Current from a drone's battery connector has to cross to its power board. This part makes one pole of that link. Both sides end in flat M6 terminals at the same height, 22 mm apart; the board's are 16 mm across. Measured from the connector's terminal, a plastic wall stands 9.8 mm away, on the side facing away from the board. The other pole runs parallel, 28 mm between centre lines, at up to 76 V. Expect 200 A throughout each flight and 520 A for a few seconds at full lift. The bay is closed but can be damp. We use 400 a year.

A short flat bar beats a cable here: with the terminals level and 22 mm apart, there is no length to bend a cable in.

I choose copper 20 mm wide and 3 mm thick. The narrowest place is at a 6.6 mm screw hole, where 13.4 × 3 = 40 mm² remain. That is 5 A/mm² in flight and 13 A/mm² for seconds. Between the holes the resistance is about 6 µΩ, so 200 A make only a quarter of a watt, and the terminals carry it off.

The width leaves 8 mm of air to the other pole. The bar runs 8 mm past each hole's centre, which covers the board's terminal fully and stays nearly 2 mm clear of the plastic wall. Corners are rounded by 3 mm.

It is cut by laser and tumbled, since a burr would hold the contact faces apart. Then it is tinned, so that damp doesn't tarnish the joints.

CAD program (build123d, mm):

```python
"""Bus bar. The connector's terminal is at y = -135 and the board's at y = -157; the bar lies on both at z = 0."""

from collections import namedtuple
from functools import cache
from build123d import *

ADD = Mode.ADD
CUT = Mode.SUBTRACT
Z = Vector(0, 0, 1)
PITCH = {3: 0.5, 4: 0.7, 5: 0.8, 6: 1.0, 8: 1.25}  # ISO metric coarse
CLEAR = {3: 3.4, 4: 4.5, 5: 5.5, 6: 6.6, 8: 9.0}
BUS_Y = (-157, -135)
BUS_W = 20
BUS_T = 3
Bore = namedtuple("Bore", "at way d depth kind", defaults=["drilled"])  # kind: drilled, reamed, tapped (through) or blind (tapped)


def rod(at, way, d, length, mode=ADD, end_d=None):
    with Locations(Plane(at, z_dir=way)):
        if end_d is None:
            Cylinder(d / 2, length, align=(Align.CENTER, Align.CENTER, Align.MIN), mode=mode)
        else:
            Cone(d / 2, end_d / 2, length, align=(Align.CENTER, Align.CENTER, Align.MIN), mode=mode)


def panel(w, h, radius=0, at=(0, 0)):
    with BuildSketch() as sketch:
        with Locations(at):
            RectangleRounded(w, h, radius) if radius else Rectangle(w, h)
    return sketch.sketch


def along_z(sketch, z0, z1, mode=ADD):
    extrude(Plane.XY.offset(z0) * sketch, z1 - z0, dir=Z, mode=mode)


def drill(bores):
    for b in bores:
        rod(b.at, b.way, b.d, b.depth, CUT)
        if b.kind == "blind":
            rod(b.at, b.way, b.d - PITCH[b.d], b.depth + 2 * PITCH[b.d], CUT)


def up(places, z, d, depth, kind="drilled"):
    return [Bore((x, y, z), Z, d, depth, kind) for x, y in places]


@cache
def make_bus_bar():
    with BuildPart() as part:
        along_z(panel(BUS_W, BUS_Y[1] - BUS_Y[0] + 16, 3, (0, sum(BUS_Y) / 2)), 0, BUS_T)
        drill(up([(0, y) for y in BUS_Y], 0, CLEAR[6], BUS_T))
    return part.part


result = make_bus_bar()
```
